- Turns a hand knob's 300° into 40 mm of lift for a mower's cutter, in nine settings 5 mm apart.
- Datum: the top of a boss on the cam's upright axis, in mm. The boss is 18 across with a 12.3 bore.
- Cutter carrier: about 7 N, resting through a rounded finger 4 wide that starts 15 from the axis. The finger's tip moves between z 13 and 53. The carrier's flange passes 20.5 from the axis, above z 19.
- Spindle: 8 mm with a flat 2.5 from its axis. It drops in from above, down to z 4, as the housing closes, and must fit one way only.
- A leaf spring presses up from below, 20.5 from the axis, with a nose of 4 mm radius.
- A fixed stop, 30° wide, reaches out to 14.6 radius with its top at z -1.
- At middle height the finger, the middle of the fixed stop and the spindle's flat lie toward +y from the axis, and the leaf's nose toward -y. Turning anticlockwise, seen from above, lifts the cutter.
- The carrier's weight must never turn the cam.
- Dry, turned now and then. 20,000 a year.

A finger slides on this part under load without grease, so it is acetal. Moulding gives ramp, notches and stop in one shot.

The ramp runs on a wall between about 15.5 and 19.5 mm radius, inside the passing flange. Each 5 mm step climbs over 31.5°, or 9.6 mm of arc, at 27°. Friction of 0.2 holds only 11°, so the finger would push the cam back. Every setting therefore has a level landing, 6° long. Between settings the need is missed: let go on a slope, the cam can be turned back to the landing below, with up to 7 × 17.5 × tan(27° − 11°) = 35 N·mm. A ramp that holds everywhere would need a mean radius of 40 / (5.24 × tan 11°) = 39 mm, and the flange leaves 20.5, so the mower's instructions must say to turn the knob until it clicks. Lifting takes about 7 × 17.5 × tan(27° + 11°) = 96 N·mm, light work for a hand.

Nine notches, 1.2 mm deep, under the plate's edge take the leaf spring. A lug 30° wide hangs below the plate. With the fixed stop it fills the 60° that the swing leaves over.

A journal of about 12 mm turns in the boss. The spindle's hole has a flat, for one position only, and a wide lead-in because it is entered blind.

The part in build123d (millimetres):

```python
"""Height cam. z = 0 is the underside of its plate. The ramp has a level landing for each height, on which the carrier's weight can't turn it."""

import math
from build123d import *

DRAFT = 1
SIDES = (1, -1)
CUT_TRAVEL = 40
KNOB_SWING = 300
HEIGHT_STEPS = 9
CAM_Z, CAM_R, RAMP_R, LANDING, FINGER_Z, STOP_LUG_R = 112, 22, (16, 19), 6, 145, 14.6
SPINDLE_D = 8
SPINDLE_Z = (116, 214)
SPINDLE_FLAT = (2.5, 14.5)
DETENT = dict(width=7, thick=0.8, radius=3.2, root=-57, notch=1.2, slope=45, tail=6)


def lean(length, degrees=DRAFT):
    return abs(length) * math.tan(math.radians(degrees))


def ring_of(radius, count, start=0, centre=(0, 0)):
    turns = [math.radians(start + 360 * k / count) for k in range(count)]
    return [(centre[0] + radius * math.cos(a), centre[1] + radius * math.sin(a)) for a in turns]


def inset(corners, by, same_radii=False):
    """An anticlockwise outline moved inward, by one distance or by one for each side."""
    n = len(corners)
    by = by if isinstance(by, list) else [by] * n
    ways = [Vector(corners[(k + 1) % n][0] - p[0], corners[(k + 1) % n][1] - p[1]).normalized() for k, p in enumerate(corners)]
    moved = []
    for k, (x, y, r) in enumerate(corners):
        a, b = ways[k - 1], ways[k]
        turn = a.cross(b).Z
        shift = (b * by[k - 1] - a * by[k]) / turn
        if r and not same_radii:
            r = max(r - math.copysign(1, turn) * (by[k - 1] + by[k]) / 2, 0.5)
        moved.append((x + shift.X, y + shift.Y, r))
    return moved


def outline(corners, z=0):
    """A closed wire of lines and corner arcs."""
    points, bends = [Vector(x, y, z) for x, y, _ in corners], []
    for k, p in enumerate(points):
        a, b, r = (points[k - 1] - p).normalized(), (points[(k + 1) % len(points)] - p).normalized(), corners[k][2]
        half = math.radians(a.get_angle(b)) / 2
        bends.append((p + a * (r / math.tan(half)), p + (a + b).normalized() * (r / math.sin(half) - r), p + b * (r / math.tan(half))) if r else (p,))
    edges = []
    for k, bend in enumerate(bends):
        if len(bend) == 3:
            edges.append(Edge.make_three_point_arc(*bend))
        edges.append(Edge.make_line(bend[-1], bends[(k + 1) % len(bends)][0]))
    return Wire(edges)


def tiers(*rows, ruled=True):
    """A loft through level outlines (z, corners)."""
    return Solid.make_loft([outline(corners, z) for z, corners in rows], ruled)


def prism(corners, z0, z1, draft=0):
    """The outline holds at z0 and leans in toward z1."""
    if draft:
        return tiers((z0, corners), (z1, inset(corners, math.copysign(lean(z1 - z0, abs(draft)), draft))))
    return Solid.extrude(Face(outline(corners, z0)), (0, 0, z1 - z0))


def across(corners, x0, x1):
    """A side profile (y, z) drawn out along x."""
    return Solid.extrude(Face(Plane.YZ * outline([(*p, 0)[:3] for p in corners], x0)), (x1 - x0, 0, 0))


def post(x, y, root, tip, d, draft=DRAFT):
    """A drafted boss or core pin, d across at its tip."""
    return Solid.make_cone(d / 2 + lean(tip - root, draft), d / 2, abs(tip - root), Plane((x, y, root), z_dir=(0, 0, tip - root)))


def turned(profile, x=0, y=0):
    """A profile (r, z) or (r, z, corner radius) revolved about an upright axis."""
    face = Face(Plane.XZ * outline([(*p, 0)[:3] for p in profile]))
    return Solid.revolve(face, 360, Axis.Z).moved(Location((x, y, 0)))


def meet(a, b):
    return Part(a.intersect(b).solids())


SUB = Mode.SUBTRACT


def d_hole(mouth, floor, d, draft=0.55):
    """A blind hole for the spindle, with its flat and a lead-in."""
    flat, way = SPINDLE_FLAT[0] + 0.05, math.copysign(1, floor - mouth)
    side = [(-d, floor), (flat, floor), (flat + lean(floor - mouth, draft), mouth + way), (flat + 1, mouth), (-d, mouth)]
    return meet(post(0, 0, mouth, floor, d, draft).fuse(post(0, 0, mouth, mouth + way, d - 0.1, 35)), across(side, -d, d))


def stop_lug(middle, inner, root, tip, true_at):
    """The cam's lug, or the fixed stop that it meets; between them they fill what the knob's swing leaves of the circle."""
    half = math.tan(math.radians((360 - KNOB_SWING) / 4))
    plan = inset([(r, s * r * half, 0) for r, s in ((inner, -1), (STOP_LUG_R, -1), (STOP_LUG_R, 1), (inner, 1))], lean(tip - true_at, 0.6))
    return Rot(0, 0, middle) * prism(plan, tip, root, -0.6)


inner, outer = RAMP_R
settings = [KNOB_SWING * (k / (HEIGHT_STEPS - 1) - 0.5) for k in range(HEIGHT_STEPS)]
floor = SPINDLE_Z[0] - CAM_Z
mouth = floor + SPINDLE_FLAT[1] - 1

def section(turn, setting):
    top = FINGER_Z - CAM_Z - CUT_TRAVEL * setting / KNOB_SWING
    return Rot(0, 0, 90 + turn) * (Plane.XZ * outline([(inner - 2, top, 0), (outer + 2, top, 0), (outer + 2, 70, 0), (inner - 2, 70, 0)]))

ends = [section(s * (KNOB_SWING / 2 + 15), s * KNOB_SWING / 2) for s in (-1, 1)]
landings = [section(turn + s * LANDING / 2, turn) for turn in settings for s in (-1, 1)]
with BuildPart() as cam:
    add(turned([(inner - 0.6, 3), (outer + 0.6, 3), (outer, 58), (inner, 58)]))
    add(Solid.make_loft([ends[0], *landings[1:-1], ends[1]], ruled=True), mode=SUB)
    gap = [ring_of(40, 1, 90 + s * (KNOB_SWING / 2 + 14))[0] for s in SIDES]
    add(prism([(0, 0, 0), (*gap[0], 0), (*gap[1], 0)], 2, 70, -0.6), mode=SUB)
    add([post(0, 0, 3.5, 0, 2 * CAM_R), post(0, 0, 3, mouth, 13.6), post(0, 0, 0, -10, 11.9, 0.6), stop_lug(-90, 9.6, 0.5, -4.5, -1)])
    # the spindle slips in as the housing closes, one way only: with its flat against the hole's
    add([d_hole(mouth, floor, SPINDLE_D + 0.1), post(0, 0, -10, 0.5, 6.6)], mode=SUB)
    nose = DETENT["radius"] + DETENT["thick"]
    for turn in settings:
        with Locations(Rot(0, 0, turn) * Pos(0, -CAM_R + 2.2, DETENT["notch"] - nose) * Rot(90, 0, 0)):
            Cylinder(nose + 0.02, 9.4, mode=SUB)

result = cam.part
```
